Positions are along the axle from the middle of the bearing housing, outboard positive.

- Job: carries a robot's drive wheel and turns it from a gearbox.
- Bearings: two 6003, bore 17 mm. Their inner rings and the spacer between them fill −12 to +15 mm.
- Gearbox: hollow output, bore 14 mm, from −61 to −16 mm, slotted for a 5 mm key. It must take no axial load.
- Wheel: hub bore 17 mm, from 21 to 47 mm, slotted for a 5 mm key and clamped from its outer end. Its tread, 150 mm in diameter, is centred at 37 mm.
- A fixed cover with a 29 mm hole lies from 15 to 18 mm.
- Torque: 6.5 N·m rated, 13 N·m peak, both ways.
- Wheel load: 175 N normally, 1,100 N in a jolt, and 250 N sideways.
- 240 a year.

The bearings alone must locate this shaft, so it needs a stop at each end of their 27 mm stack. A 22 mm collar, 6 mm long, bears on the outer one and also sets the wheel hub at 21 mm. A circlip in a 16.2 mm groove closes the inner end. The gearbox end, 13.98 mm in diameter, slides freely in its bore.

C45 bar is turned in two set-ups, then both keyways are milled. Bending peaks at the outer bearing: 1,100 N × 27 mm + 250 N × 75 mm = 48.5 N·m, which on 17 mm gives a modest 101 MPa.

At 13 N·m the key in the 14 mm end pushes with 1,857 N. Over 2.5 mm of depth and 13 mm of straight flank that is 57 MPa.

The shaft ends 1 mm inside the wheel hub, so that a washer under an M6 screw clamps the hub and not the shaft.

The model, in build123d:

```python
"""Wheel shaft. Collar and circlip hold it in its two bearings, and nothing else locates it along the axle."""

from build123d import *

PITCH = {3: 0.5, 4: 0.7, 5: 0.8, 6: 1, 12: 1.5, 16: 1.5, 20: 1.5, 30: 1.5}  # the last four are the fine threads of glands and fittings
ARM_T = 30
BEARING_BORE = 17
BEARING_W = 10
ARM_SHOULDER = 3
CIRCLIP_GROOVE = (16.2, 1.1)
GEAR_W = 46
GEAR_BORE = 14
COLLAR_D = 22
COLLAR_L = 6
HUB_L = 26
KEY, KEYWAY, KEY_L, KEY_SEAT = 5, 4.97, 18, 3  # DIN 6885 A, in a P9 keyway
LOW = (Align.CENTER, Align.CENTER, Align.MIN)
HIGH = (Align.CENTER, Align.CENTER, Align.MAX)


def holes(plane, points, d, depth):
    """Cuts holes into the piece that is being built, from the plane against its normal."""
    with Locations(plane), Locations(*points):
        Cylinder(d / 2, depth, align=HIGH, mode=Mode.SUBTRACT)


def tap_depths(d, depth):
    """Core diameter and drilled depth of a blind tapped hole."""
    return d - PITCH[d], depth + 3 * PITCH[d]


def tapped(plane, points, d, depth):
    """Cuts blind tapped holes, each with its core hole and drill point."""
    core, drilled = tap_depths(d, depth)
    holes(plane, points, d, depth)
    holes(plane, points, core, drilled)
    with Locations(plane.offset(-drilled)), Locations(*points):
        Cone(0, core / 2, 0.3 * core, align=HIGH, mode=Mode.SUBTRACT)


def disc(d, z0, z1, mode=Mode.ADD):
    """Adds a cylinder on the z axis to the piece that is being built."""
    with Locations((0, 0, z0)):
        Cylinder(d / 2, z1 - z0, align=LOW, mode=mode)


BEARING_Z = (ARM_SHOULDER - ARM_T / 2, ARM_T / 2 - BEARING_W)
GEAR_Z = -ARM_T / 2 - GEAR_W
HUB_Z = ARM_T / 2 + COLLAR_L
SHAFT_Z = (GEAR_Z + 1, HUB_Z + HUB_L - 1)
KEYS = ((GEAR_BORE, GEAR_Z + GEAR_W / 2), (BEARING_BORE, HUB_Z + HUB_L / 2))
SEAT_D, SLIP, LEAD_IN = BEARING_BORE + 0.01, 0.02, 0.5  # k5 seats; sliding fits in the hubs; the outer rings lie in H7 bores between shoulder and cap
SHAFT_INBOARD = [(GEAR_BORE - SLIP, SHAFT_Z[0], -ARM_T / 2), (SEAT_D, -ARM_T / 2, ARM_T / 2)]
CIRCLIP_Z = (BEARING_Z[0] - CIRCLIP_GROOVE[1], BEARING_Z[0])
SHAFT_OUTBOARD, SHAFT_TAP, CENTRE_D = (BEARING_BORE - SLIP, HUB_Z, SHAFT_Z[1]), 12, 5


def keyway(d, z):
    """A plane on the floor of a shaft's keyway."""
    return Plane((0, d / 2 - KEY_SEAT, z), x_dir=(0, 0, 1), z_dir=(0, 1, 0))


with BuildPart() as shaft:
    for d, z0, z1 in (*SHAFT_INBOARD, (COLLAR_D, ARM_T / 2, HUB_Z), SHAFT_OUTBOARD):
        disc(d, z0, z1)
    rims = shaft.edges().filter_by(GeomType.CIRCLE).group_by(Axis.Z)
    chamfer([*rims[0], rims[1].sort_by(SortBy.RADIUS)[-1], *rims[-1]], LEAD_IN)
    for d, z in KEYS:
        with BuildSketch(keyway(d, z)):
            SlotOverall(KEY_L, KEYWAY)
        extrude(amount=KEY, mode=Mode.SUBTRACT)
    tapped(Plane.XY.offset(SHAFT_Z[1]), [(0, 0)], 6, SHAFT_TAP)
    with Locations((0, 0, SHAFT_Z[0])):
        Cone(CENTRE_D / 2, 0, CENTRE_D / 2, align=LOW, mode=Mode.SUBTRACT)
    disc(COLLAR_D, *CIRCLIP_Z, Mode.SUBTRACT)
    disc(CIRCLIP_GROOVE[0], *CIRCLIP_Z)

result = shaft.part
```
